This sliding stem lets a pipette empty, by gravity and then under pump pressure. It moves 10 mm rearward. Lengths are from the trigger's face, at rest.

Two fixed O-rings, 2.5 × 1.2 mm in 4.55 mm seats, are centred at 29.6 and 39.6 mm. Ahead of the front ring is open air, between the rings the pump's outlet, behind the rear ring the pipette.

- At rest: pipette shut, pump open to air.
- From under 1 mm to 5 mm: pipette opens gradually to air.
- From 6 mm: the way to open air closes gradually, shut before 10 mm.

The trigger's 1.92 mm hole runs from 6 to 11.5 mm. A loose washer, 2.2 mm bore and 0.8 mm thick, is pushed rearward against the stem by a spring and must meet the valve block, at 23.5 mm, after 5 mm of stroke. Guides have 2.58 mm square holes; the floor of the rear one's 3.9 mm recess, at 41.5 mm, must stop the stem's return. Springs pull the trigger off it with 7 N. Yearly: 20,000.

Rings seal on a smooth, round, hard surface, so the stem is turned from stainless 303. Its lands are 2.5 mm, which squeezes the rings by 15%.

A 1.6 mm waist from 24.3 to 34.2 mm lies under the front ring at rest and vents the pump. The rear ring stands on a land and shuts the pipette off. Cones 1.2 mm long lead from waist to lands, so the rings climb without being cut.

Gradual flow comes from two milled 60 degree V grooves that deepen toward the waist. The rear one starts at 39.0 mm and opens the pipette from about 0.8 mm of stroke. The front one starts at 20.2 mm, so its tip reaches the front ring at 9.4 mm and shuts the vent there.

The front end is a 2 mm tang, knurled to bite in the trigger. It ends in a shoulder at 18.5 mm, which lets the washer reach the block after exactly 5 mm. A 3.3 mm head at 41.5 mm rests on the rear guide. Tumbling takes off the burrs.

The model, in build123d:

```python
"""Drain stem."""

import math
from build123d import *

STROKE = 10  # the stem's full travel
SECOND_STOP = 5  # the pipette drains by gravity up to here, and is blown out beyond
SNOUT = 23.5
VENT_RING = 29.6
RING_SEAT_W = 1.4
NOSE_RING = VENT_RING + STROKE
GLAND_FLOOR = 1.2
GLAND_SEATS = (VENT_RING - RING_SEAT_W / 2, NOSE_RING + RING_SEAT_W / 2)
STEM_D, TANG_D, WAIST_D, STEM_HEAD_D, STEM_CONE = 2.5, 2, 1.6, 3.3, 1.2
STEM_START, STEM_SHOULDER, STEM_HEAD = 6, SNOUT - SECOND_STOP, GLAND_SEATS[1] + GLAND_FLOOR
STEM_END = STEM_HEAD + 0.6
V_ANGLE = 60
DRAIN_STEM = (VENT_RING - 5.3, NOSE_RING - 5.4), [(NOSE_RING - 0.6, 0.55), (VENT_RING - 9.4, 0.75)]  # drain from 0.8 on; vent throttled from 6 to 9.4


def turned(*points, rounds=()):
    """A solid about z from corners (r, z); rounds are (corner's number, radius)."""
    with BuildPart() as part:
        with BuildSketch(Plane.XZ) as profile:
            Polygon(*points, align=None)
            for k, radius in rounds:
                fillet(profile.vertices().sort_by_distance((*points[k], 0))[0], radius)
        revolve(axis=Axis.Z)
    return part.part


def stem_profile(waist):
    """Corners (r, z) from the trigger's end. The tang is knurled, to bite in the trigger; the head keeps the stem in the block."""
    r, (start, end) = STEM_D / 2, waist
    return [(TANG_D / 2 - 0.15, STEM_START), (TANG_D / 2, STEM_START + 0.4), (TANG_D / 2, STEM_SHOULDER), (r, STEM_SHOULDER), (r, start - STEM_CONE),
            (WAIST_D / 2, start), (WAIST_D / 2, end), (r, end + STEM_CONE), (r, STEM_HEAD), (STEM_HEAD_D / 2, STEM_HEAD), (STEM_HEAD_D / 2, STEM_END)]


def groove_floor(waist, tip, depth):
    """Points (r, z) along the bottom of a V groove: its tip, its deepest place, and where it runs out in the waist."""
    z, way = (waist[1], -1) if tip > waist[1] else (waist[0], 1)
    return [(STEM_D / 2, tip), (STEM_D / 2 - depth, z), (WAIST_D / 2 + 0.05, z + way * 3 * depth ** 2)]


def make_stem(waist, grooves):
    """Air passes an O-ring freely over the waist, and sparingly along a groove. The lands are greased."""
    half = math.tan(math.radians(V_ANGLE / 2))
    with BuildPart() as stem:
        add(turned((0, STEM_START), *stem_profile(waist), (0, STEM_END)))
        for groove in grooves:
            vees = [Wire.make_polygon([(r, 0, z), (r + 1, half, z), (r + 1, -half, z)]) for r, z in groove_floor(waist, *groove)]
            add(Solid.make_loft(vees, ruled=True), mode=Mode.SUBTRACT)
    return stem.part


result = make_stem(*DRAIN_STEM)
```
